I need the rear side wall of the outfeed conveyor's support, which also carries the drive motor. 300 a year, hosed daily.

Datum: the drive roller's axis; y runs toward the idler, heights are from the axis.

- Two cross bars bolt to the inner face at y = 90 and 270 with M6 screws at −39 and −78.
- A toggle latch sits outside at y = 162.5, with M4 screws at −29 and −47.
- The motor, 54 mm across, flanges to the inner face 64.9 mm from the axis, on a line 30° from straight down toward the idler. It has a 20 mm spigot and three M4 screws on a 36 mm circle, one of them nearest the axis. It must slide 1.5 mm either way along that line to tension its toothed belt, which pulls with 29 N.
- The belt bed's lower edge lies above the wall at −16. To come off, the bed tips 3° toward the motor about y = 90.
- A rail lies below at −105.

One plate can hold bars, latch and motor, so I laser-cut it from 3.04 mm 304 sheet with all its holes, and bend it once.

The wall runs from y = 3 to 293, which backs the whole motor flange. Its top edge is at −17, 1 mm under the bed. From y = 90 toward the drive end the edge falls away at 3°, or the tipping bed would land on it.

The motor's holes are slots 3 mm longer than they are wide: 20.5 mm wide for the spigot and 4.5 mm for the screws. All run parallel to the line to the roller, so sliding the motor tightens the belt and doesn't shift it sideways. About 2.5 mm of sheet remains between the spigot's slot and the nearest screw slot.

A 20 mm lip along the bottom stiffens the free edge against the belt's pull. It turns outward, away from the motor, and stays 5 mm above the rail.

The part in FreeCAD (millimetres):

```python
"""Short motor wall."""

from math import cos, radians, sin, sqrt, tan
import FreeCAD as App
import Part
from FreeCAD import Vector

X = Vector(1, 0, 0)
SHEET = 3.04
BRUSHED_EDGE = 0.3  # brushed off the cut edges that a hand meets
CLEAR = {3: 3.4, 4: 4.5, 5: 5.5, 6: 6.6, 8: 9}
SHORT = 325
ROLLER_D = 32
BED_X, SUPPORT_H, LIP_X = 138, 100, 155
CROSS_FROM, CROSS_SHORT_BY = 90, 55
MOTOR_WALL_FROM = 3
WALL_SHORT_BY = 32
BED_TILT = 3  # degrees by which an unlatched bed tips toward its motor
WALL_SCREWS = (-39, -78)
LATCH_SCREWS = (-29, -47)
CENTRES, MOTOR_ANGLE = 64.9, 30
MOTOR_WAY = Vector(0, sin(radians(MOTOR_ANGLE)), -cos(radians(MOTOR_ANGLE)))
MOTOR_CIRCLE = 36
MOTOR_SPIGOT = 20
MOTOR_SLIDE = 3


def obround(centre, length, width):
    """A slot through the wall, lengthwise along MOTOR_WAY."""
    along = MOTOR_WAY * ((length - width) / 2)
    tip = MOTOR_WAY * (length / 2)
    side = X.cross(MOTOR_WAY) * (width / 2)
    edges = [
        Part.LineSegment(centre - along - side, centre + along - side).toShape(),
        Part.Arc(centre + along - side, centre + tip, centre + along + side).toShape(),
        Part.LineSegment(centre + along + side, centre - along + side).toShape(),
        Part.Arc(centre - along + side, centre - tip, centre - along - side).toShape(),
    ]
    return Part.Face(Part.Wire(edges)).extrude(X * SHEET)


def cross_bars(length):
    return CROSS_FROM, length - CROSS_SHORT_BY


def support_wall(start, length, edge_break):
    """A wall at +x, with its foot folded outward."""
    inner, top = BED_X - SHEET, -ROLLER_D / 2 - 1
    width = length - WALL_SHORT_BY - start

    # section of the bent sheet
    inside, outside = SHEET, 2 * SHEET
    bend_x, bend_z = inner + outside, -SUPPORT_H + outside
    a = Vector(inner, start, top)
    b = Vector(inner, start, bend_z)
    b_c = Vector(bend_x - outside / sqrt(2), start, bend_z - outside / sqrt(2))
    c = Vector(bend_x, start, -SUPPORT_H)
    d = Vector(LIP_X, start, -SUPPORT_H)
    e = Vector(LIP_X, start, -SUPPORT_H + SHEET)
    f = Vector(bend_x, start, -SUPPORT_H + SHEET)
    f_g = Vector(bend_x - inside / sqrt(2), start, bend_z - inside / sqrt(2))
    g = Vector(BED_X, start, bend_z)
    h = Vector(BED_X, start, top)
    section = Part.Wire([
        Part.LineSegment(a, b).toShape(),
        Part.Arc(b, b_c, c).toShape(),
        Part.LineSegment(c, d).toShape(),
        Part.LineSegment(d, e).toShape(),
        Part.LineSegment(e, f).toShape(),
        Part.Arc(f, f_g, g).toShape(),
        Part.LineSegment(g, h).toShape(),
        Part.LineSegment(h, a).toShape(),
    ])
    wall = Part.Face(section).extrude(Vector(0, width, 0))

    relief = Part.makePolygon([
        Vector(inner, 0, top),
        Vector(inner, CROSS_FROM, top),
        Vector(inner, 0, top - CROSS_FROM * tan(radians(BED_TILT))),
        Vector(inner, 0, top),
    ])  # lets the bed tip
    wall = wall.cut(Part.Face(relief).extrude(X * SHEET))

    # the edges in which the two sides of the sheet end: not those across its thickness, nor the bend lines
    cut_edges = [
        edge for edge in wall.Edges
        if edge.Length > SHEET + 0.01
        and not (abs(edge.Length - width) < 0.01 and edge.CenterOfMass.x < LIP_X - 1)
    ]
    wall = wall.makeChamfer(edge_break, cut_edges)

    holes = [
        Part.makeCylinder(CLEAR[6] / 2, SHEET, Vector(inner, y, z), X)
        for y in cross_bars(length) for z in WALL_SCREWS
    ]
    holes += [
        Part.makeCylinder(CLEAR[4] / 2, SHEET, Vector(inner, length / 2, z), X)
        for z in LATCH_SCREWS
    ]
    return wall.cut(holes)


MOTOR_FACE = MOTOR_WAY * CENTRES + X * (BED_X - SHEET)
MOTOR_SCREWS = [
    MOTOR_FACE
    + MOTOR_WAY * (MOTOR_CIRCLE / 2 * cos(radians(a)))
    + X.cross(MOTOR_WAY) * (MOTOR_CIRCLE / 2 * sin(radians(a)))
    for a in (60, 180, 300)
]

wall = support_wall(MOTOR_WALL_FROM, SHORT, BRUSHED_EDGE)
for place, width in ((MOTOR_FACE, MOTOR_SPIGOT + 0.5), *((screw, CLEAR[4]) for screw in MOTOR_SCREWS)):
    wall = wall.cut(obround(place, width + MOTOR_SLIDE, width))

result = wall
Part.show(result)
```
